- Job: a dark frame that lines the sunken strip along the back of a small drone's orange canopy, and gives it a raised front edge.
- Datum: centre plane x = 0, y toward the tail, z above the floor; mm.
- Strip in plan: corners (±3.9, 17), (±6.8, 23.5), (±5.4, 40), and from there straight toward (±5, 61.5), open at the tail.
- The canopy's ridge falls through (y, z) = (16, 52.4), (29, 51.5), (41, 50.3), (52, 48.1), (63, 44.5). The strip's floor lies 1.3 under it, and the frame must end flush with the roof at the sides. The roof falls away to both sides of the ridge: by 0.2 at x = ±5.1 and by 0.3 at x = ±6.8.
- Three holes of 1.4 in that floor: (0, 18.8) and (±5.3, 25.5). The canopy is 1 thick there, with free space below.
- Load: handling and knocks only. Outdoor use.
- 200,000 a year.

This is a visible part with almost no load, so ABS is enough: it moulds with a good surface and bonds well to a canopy of similar plastic.

The frame is a U. A front band joins two legs that run back to y = 56, each about 1.4 mm wide at mid-length, and the canopy's colour shows between them. It fills the strip's 1.3 mm depth, so its top follows the ridge. From there the top slants down by 2.4° to both sides, because the roof falls away: a level top would stand 0.2 mm above the canopy at the legs' outer edges, and 0.3 mm at the widest corners. The slant lowers those edges by 0.21 and 0.28 mm, which is flush within 0.02 mm, and leaves the frame 1.0 mm thick at the corners. A gap of 0.1 mm at the sides, which grows to 0.2 mm at the legs' ends, lets it drop in without fitting.

Three 1.3 mm pegs in the 1.4 mm holes place it and leave room for glue. They stand in the wide front part, where the frame has material to carry them; the thin legs have none. The front lip rises to z = 53.3, which is 1.0 to 1.4 mm above the ridge, with sloping sides that release from the mould.

CAD program (FreeCAD, mm):

```python
"""Rear trim. Lines the channel in the canopy's back, with a raised lip in front."""

import FreeCAD as App
import Part
from FreeCAD import Vector

PLAY = 0.1  # between the trim and the channel, a side
LEAD_IN = 0.3
SHOULDER = [(0, 52.9), (14, 51.9), (26.2, 49.6), (26.8, 49.4), (27.5, 49.2), (28.9, 48.9), (30.3, 45.6), (31.6, 36)]
ROOF_FALL = [(-10, 0), (3, 0.1), (16, 0.5), (29, 1.4), (41, 2.6), (52, 4.8), (63, 8.4)]  # y, and how far the shoulder's section has sunk there
CHANNEL = [(3.9, 17), (6.8, 23.5), (5.4, 40), (5, 57)]  # the sunken strip along the back, which the trim lines; the strip's own sides end at (5, 61.5)
CHANNEL_DEPTH, TRIM_LIP = 1.3, 1.2
TOP_LEAN = 2.4  # degrees, by which the trim's top falls to both sides of the ridge, as the roof does
TRIM_INSIDE = [(3.9, 56), (3.9, 40), (4.3, 25.5), (2.2, 20.6)]
TRIM_PEGS, TRIM_PEG_D = [(0, 18.8), (5.3, 25.5), (-5.3, 25.5)], 1.3


def outline(corners, z):
    """A closed wire at height z from its corners, (x, y), anticlockwise."""
    points = [Vector(x, y, z) for x, y in corners]
    return Part.makePolygon([*points, points[0]])


def whole(half):
    """The corners of a symmetric outline from those of its +x half."""
    return [*half, *[(-x, y) for x, y in reversed(half) if x]]


def inset(corners, by):
    """The corners of an outline whose sides are all moved in alike."""
    points, moved = [Vector(x, y, 0) for x, y in corners], []
    for k, p in enumerate(points):
        u, v = (p - points[k - 1]).normalize(), (points[(k + 1) % len(points)] - p).normalize()
        turn = u.cross(v).z
        q = p + (v - u) * (by / turn)
        moved.append((q.x, q.y))
    return moved


def straight(corners, z0, z1):
    return Part.Face(outline(corners, z0)).extrude(Vector(0, 0, z1 - z0))


def ruled(*levels):
    """A faceted solid through (corners, z) levels."""
    return Part.makeLoft([outline(corners, z) for corners, z in levels], True, True)


def peg(at, d, tip, root):
    """A plain peg with a lead-in at its tip."""
    x, y = at
    lead_in = Part.makeCone(d / 2 - LEAD_IN, d / 2, LEAD_IN, Vector(x, y, tip))
    shank = Part.makeCylinder(d / 2, root - tip - LEAD_IN, Vector(x, y, tip + LEAD_IN))
    return lead_in.fuse(shank)


def under_back(depth, reach=30):
    """All that lies deeper than depth under the ridge of the back."""
    ridge = [Vector(-reach, y, SHOULDER[0][1] - fall - depth) for y, fall in ROOF_FALL]
    feet = [ridge[-1], Vector(-reach, ridge[-1].y, 20), Vector(-reach, ridge[0].y, 20), ridge[0]]
    spline = Part.BSplineCurve()
    spline.interpolate(ridge)
    sides = [Part.makeLine(a, b) for a, b in zip(feet, feet[1:])]
    return Part.Face(Part.Wire([spline.toShape(), *sides])).extrude(Vector(2 * reach, 0, 0))


edge = inset(whole(CHANNEL), PLAY)[:len(CHANNEL)]
left = [*edge[:-1], (edge[-1][0], TRIM_INSIDE[0][1]), *TRIM_INSIDE]
ridge = SHOULDER[0][1] - 0.8
trim = straight(whole(left), 42, 55)
for lean in (TOP_LEAN, -TOP_LEAN):  # one cut for each side of the ridge
    trim = trim.common(under_back(0).rotated(Vector(0, 0, ridge), Vector(0, 1, 0), lean))
lip_foot = whole([(3.7, 17.2), (6.5, 23.5), (6.4, 25), (4.4, 25), (2.3, 20.4)])
lip_top = whole([(2.9, 18.6), (5.3, 23), (5.3, 23.4), (4.6, 23.4), (2.4, 19.8)])
trim = trim.fuse(ruled((lip_foot, ridge - 0.6), (lip_top, ridge + TRIM_LIP))).removeSplitter()
trim = trim.cut(under_back(CHANNEL_DEPTH))
trim = trim.multiFuse([peg(at, TRIM_PEG_D, ridge - 3.4, ridge - 0.7) for at in TRIM_PEGS]).removeSplitter()

result = trim
Part.show(result)
```
